Each antenna mast on a survey boat stands in a socket on a post and must fold 90 degrees away from it.

Datum: the post's flat face, 60 mm wide, on its centre line at the lower screws.

- M5 screws come through the post at ±15 mm, heights 0 and 18 mm. They engage two upright tapped bars, 10 × 38 × 5 mm.
- Two 6 mm dowels at ±16 mm, height 42 mm, set the socket plumb.
- Mast: 16 mm tube with two cross bores.
- Bores above the mast's foot: 5 mm bore at 6 mm, for a lock pin; 6 mm bore at 31 mm, for the pivot.
- Pivot: shoulder screw, 6 × 45 mm.
- Lock pin: ball-lock pin, 5 × 35 mm. Its bushes: 7 mm outside, 7 mm long, 9 mm flanges.
- 100 N on the antenna, 510 mm above the pivot.
- Rain, salt, sun. 40 a year.

The push makes 51 N·m, and with 25 mm between pivot and lock pin the pin takes 2 kN. On two 7 × 7 mm bushes that presses the socket to 21 MPa, which sintered nylon can take for a short load. Printing suits the slots and the deep channel at 40 a year; the pin and pivot holes are then reamed in line.

Folding sets the depth. The mast's tail swings toward the post, and its corner sweeps 32 mm from the pivot. The mast's axis therefore stands 32.5 mm from the post's face, with a passage behind it. The front is open, so the folded mast lies in the channel.

The bore is 16.3 mm. A body 46 mm wide, recessed 1 mm on one side, takes the 45 mm shoulder exactly.

The tapped bars slide into slots from below and pull against 8 mm of nylon, spreading the screws' load. Small side lugs take the screws that keep them in. A 5 mm hole drains the foot.

The model, in build123d:

```python
"""Mast socket. The post's face is at y = -12.5 and the lower screws are at z = 106; z is up, and the mast stands toward -y."""

from build123d import *

SIDES = (-1, 1)  # toward -x, toward +x
CLEAR = {3: 3.4, 4: 4.5, 5: 5.5, 6: 6.6}  # ISO 273 clearance holes
NUT_T, NUT_PLAY = 5, 0.3  # tapped bronze plates, trapped in slots where a screw would jack an insert out
POST = (60, 25)
SOCKET_BOLTS = [(x, z) for x in (-15, 15) for z in (124, 106)]
NUT_BAR, NUT_BAR_DEPTH = (10, 38), 8  # one for each upright pair of screws
SOCKET_DOWELS = [(x, 148) for x in (-16, 16)]
DOWEL_SEAT = (5.9, 12)
SOCKET_LUG, SOCKET_LUG_Z, KEEPER_PILOT = (25.5, 19.5), (88, 112), 2.3  # reach to the side and from the post; each lug's screw keeps a nut bar in
MAST_OFFSET = 45
MAST_Z = 85
PIN_Z = 116
LOCK_Z = 91
SOCKET_W, SOCKET_FOOT, MAST_PLAY = 46, (34, 73), 0.3
PIVOT_D = 6
PIVOT_L = 45
PIVOT_HEAD = (10, 4.5)
LOCK_BUSH, LOCK_FLANGE = (7, 7), (9, 1)  # the balls, 5.5 across, catch behind the far bush's flange
MAST_D = 16
UP = Vector(0, 0, 1)


def block(x0, x1, y0, y1, z0, z1):
    return Solid.make_box(x1 - x0, y1 - y0, z1 - z0, Plane((x0, y0, z0)))


def peg(plane, d, start, end):
    """A round solid along a plane's normal."""
    return Solid.make_cylinder(d / 2, end - start, plane.offset(start))


def facing(point, way, across=None):
    way = Vector(way).normalized()
    across = Vector(across or ((1, 0, 0) if abs(way.X) < 0.9 else (0, 1, 0)))
    return Plane(point, x_dir=across - way * across.dot(way), z_dir=way)


THROUGH = (0, 1, 0)
NUT_BAR_Z = sum(z for _, z in SOCKET_BOLTS) / len(SOCKET_BOLTS)
NUT_BARS = [facing((x, -POST[1] / 2 - NUT_BAR_DEPTH, NUT_BAR_Z), (0, -1, 0)) for x, _ in SOCKET_BOLTS[::2]]
KEEPERS = [facing((s * SOCKET_LUG[0], -POST[1] / 2 - NUT_BAR_DEPTH - NUT_T / 2, NUT_BAR_Z - NUT_BAR[1] / 2 - 1.7), (s, 0, 0)) for s in SIDES]
LOCK_FACES = [facing((s * SOCKET_FOOT[0] / 2, -MAST_OFFSET, LOCK_Z), (s, 0, 0), UP) for s in SIDES]
PIVOT_SEAT = facing((SOCKET_W / 2 - PIVOT_L, -MAST_OFFSET, PIN_Z), (-1, 0, 0))

back, front, bore = -POST[1] / 2, -MAST_OFFSET - 19, MAST_D + MAST_PLAY
mast, floor = Plane((0, -MAST_OFFSET, 0)), MAST_Z - 2
with BuildPart() as socket:
    with BuildSketch(Plane.YZ):
        Polygon((back, 96), (back, 171), (back - 22, 175), (front, 146), (front, 96), align=None)
        fillet(vertices().filter_by(lambda v: v.Y > 100 and v.X < back - 1), 5)
    extrude(amount=SOCKET_W / 2, both=True)
    chamfer(socket.faces().filter_by(Axis.X).edges().filter_by(lambda e: e.center().Y < back - 1 and e.center().Z > 97), 4.5)
    add(peg(mast, *SOCKET_FOOT, 97))
    add(block(-SOCKET_LUG[0], SOCKET_LUG[0], back - SOCKET_LUG[1], back, *SOCKET_LUG_Z))
    add(peg(mast, bore, floor, 200), mode=Mode.SUBTRACT)
    add(peg(mast, 5, 0, floor), mode=Mode.SUBTRACT)  # drain
    with BuildSketch(Plane.XZ.offset(MAST_OFFSET)):  # the open front, in which the folded mast lies
        with Locations((0, PIN_Z + 50)):
            SlotCenterToCenter(100, bore, rotation=90)
    extrude(amount=30, mode=Mode.SUBTRACT)
    with BuildSketch(Plane.XZ.offset(MAST_OFFSET)):  # the way for the mast's tail
        with Locations((0, floor)):
            Rectangle(bore, PIN_Z - floor, align=(Align.CENTER, Align.MIN))
        with Locations((0, PIN_Z)):
            Circle(bore / 2)
    extrude(amount=-MAST_OFFSET, mode=Mode.SUBTRACT)
    add([peg(PIVOT_SEAT, PIVOT_D, -PIVOT_L, 0), peg(PIVOT_SEAT, PIVOT_HEAD[0] + 1, 0, SOCKET_W), peg(LOCK_FACES[0], LOCK_BUSH[0], -SOCKET_FOOT[0], 0)], mode=Mode.SUBTRACT)
    add([peg(face, LOCK_FLANGE[0] + 2 * NUT_PLAY, -LOCK_FLANGE[1], 1) for face in LOCK_FACES], mode=Mode.SUBTRACT)
    half = [size / 2 + NUT_PLAY for size in NUT_BAR]
    add([bar.location * block(-half[0], half[0], -2 * half[1], half[1], 0, NUT_T + 2 * NUT_PLAY) for bar in NUT_BARS], mode=Mode.SUBTRACT)  # slots, open below
    add([peg(keeper, KEEPER_PILOT, -10, 0) for keeper in KEEPERS], mode=Mode.SUBTRACT)
    add([peg(facing((x, back, z), (0, -1, 0)), CLEAR[5], 0, NUT_BAR_DEPTH + NUT_T + 4) for x, z in SOCKET_BOLTS], mode=Mode.SUBTRACT)
    with Locations(*(facing((x, back, z), THROUGH) for x, z in SOCKET_DOWELS)):
        Hole(DOWEL_SEAT[0] / 2, DOWEL_SEAT[1])

result = socket.part
```
